- Carries the free side of a robot's knee. It is fixed in the knee gear, and turns with gear and shank.
- Datum: the leg's middle, along the knee axis; plus is the gear's side.
- Gear: bore 14.00 mm from +11 to a step at +27.
- Ball bearing: 12 x 24 x 6 mm, from -22 to -28.
- Fork plate: a 12 mm seat from -29.5 to -31, held by an M5 screw along the axis.
- Radial load at the bearing: up to 1.6 kN at peak knee torque with a sideways push on the foot.
- The knee's torque itself goes through the other side.
- It sits in a closed grease space.
- Make six a year.

The axle is a cantilever: it is held at +11 and loaded at -25, so 1.6 kN x 36 mm = 58 N m bends it where it enters the gear. There it needs its full diameter, so the 14 mm runs unbroken into the bore down to the step, with 0.02 mm of interference.

A 7 mm hole, 40 mm deep from the gear end, saves weight and costs only 6% of the bending strength. The stress is then about 230 MPa, comfortable for 42CrMo4 hardened and tempered to about 32 HRC.

At -22 the axle steps down to 11.98 mm. The shoulder locates the bearing, and the same diameter runs on into the fork plate's seat. That end has an M5 thread, 10 mm deep.

It is turned from bar, drilled from both ends, then hardened and ground all along, so that both fits share one axis.

The model, in build123d:

```python
"""Knee axle."""

from collections import namedtuple
from math import hypot, radians, tan
from build123d import *

LEAD_IN, SLIP, TIGHT = 0.5, 0.02, 0.02  # chamfer of bores and shaft ends; play and interference on the diameter
BEARINGS = {"6002": (15, 32, 9), "6901": (12, 24, 6), "6905": (25, 42, 9), "16006": (30, 55, 9), "7200": (10, 30, 9),
            "30202": (15, 35, 11.75), "HK1210": (12, 16, 10), "HK1212": (12, 18, 12)}  # bore, outside, width
PITCH = {3: 0.5, 4: 0.7, 5: 0.8, 6: 1.0, 8: 1.25}
CLEARANCE = {3: 3.4, 4: 4.5, 5: 5.5, 6: 6.6, 8: 9}
SUNK = 2.24  # ISO 10642 head over the thread's diameter
SIDE_PLAY = 0.5
KNEE_W = 58
SIDE_PLATE_T = 7
FORK_SINK = 1.5
FORK_X = KNEE_W / 2 + SIDE_PLAY
AXLE_D = 14
AXLE_END = 27
AXLE_BORE, AXLE_BORE_L = 7, 40
FACING = {"+Z": Rot(0, 0, 0), "-Z": Rot(180, 0, 0), "+X": Rot(0, 90, 0), "-X": Rot(0, -90, 0), "+Y": Rot(-90, 0, 0), "-Y": Rot(90, 0, 0)}


def at(x, y, z, facing="+Z"):
    """A place whose own z points the way named."""
    return Pos(x, y, z) * FACING[facing]


Holes = namedtuple("Holes", "kind places d depth blind head pitch", defaults=(False, None, None))
POINT = tan(radians(20)) / 2  # height of a 140 degree drill point over its diameter


def tapped(places, d, depth, blind=True, pitch=None):
    return Holes("tapped", places, d, depth, blind, None, pitch or PITCH[d])


def drilled(places, d, depth, blind=False, head=None):
    return Holes("drilled", places, d, depth, blind, head)


def pilot_of(row):
    """Diameter and full depth of the drill that goes first."""
    if row.kind == "tapped":
        return round(row.d - row.pitch, 2), row.depth + 2 * row.pitch * row.blind
    if row.kind == "reamed":
        return round(row.d - 0.2, 1), row.depth + 0.6 * row.blind
    return row.d, row.depth


def mouth_of(row):
    """Diameter of the 90 degree chamfer or countersink, if there is one."""
    if isinstance(row.head, (int, float)):
        return row.head
    if row.head == "sunk":
        return SUNK * next(d for d in CLEARANCE if CLEARANCE[d] == row.d)
    return row.d + 2 * LEAD_IN if row.kind in ("bored", "reamed", "lead-in") and row.head != "plain" else None


def cut_holes(table):
    """Cuts a table of holes from the part that is being built."""
    for row in table:
        r, (pilot, deep), mouth = row.d / 2, pilot_of(row), mouth_of(row)
        if mouth:
            side = [(mouth / 2, 0), (r, r - mouth / 2)]
        elif isinstance(row.head, tuple):
            side = [(row.head[0] / 2, 0), (row.head[0] / 2, -row.head[1]), (r, -row.head[1])]
        else:
            side = [(r, 0)]
        side.append((r, -row.depth))
        if deep > row.depth:
            side += [(pilot / 2, -row.depth), (pilot / 2, -deep)]
        outline = [(0, 0), *side, (0, -deep - POINT * pilot * row.blind)]
        cutter = Solid.revolve(Face(Wire.make_polygon([(x, 0, z) for x, z in outline])), 360, Axis.Z)
        with Locations(*row.places):
            add(cutter, mode=Mode.SUBTRACT)


def broken(profile):
    """The corners of a turned profile (r, z); a third number chamfers that corner."""
    points = []
    for i, (r, z, *size) in enumerate(profile):
        for near in (profile[i - 1], profile[(i + 1) % len(profile)]) if size else ():
            share = size[0] / hypot(near[0] - r, near[1] - z)
            points.append((r + (near[0] - r) * share, z + (near[1] - z) * share))
        points += [] if size else [(r, z)]
    return points


def half_section(profile):
    return Face(Wire.make_polygon([(r, 0, z) for r, z in broken(profile)]))


HUB_END = FORK_X + FORK_SINK
KNEE_OPEN = SIDE_PLATE_T - KNEE_W / 2  # the bearing's inner face, where the axle steps down
AXLE_JOURNAL = BEARINGS["6901"][0] - SLIP
KNEE_AXLE = [(0, -HUB_END), (AXLE_JOURNAL / 2, -HUB_END, LEAD_IN), (AXLE_JOURNAL / 2, KNEE_OPEN), ((AXLE_D + TIGHT) / 2, KNEE_OPEN),
             ((AXLE_D + TIGHT) / 2, AXLE_END, LEAD_IN), (0, AXLE_END)]
KNEE_AXLE_HOLES = [tapped([at(0, 0, -HUB_END, "-Z")], 5, 10), drilled([at(0, 0, AXLE_END)], AXLE_BORE, AXLE_BORE_L, blind=True)]
profile = KNEE_AXLE
holes = KNEE_AXLE_HOLES

with BuildPart() as piece:
    revolve(half_section(profile), Axis.Z)
    cut_holes(holes)

result = piece.part
```
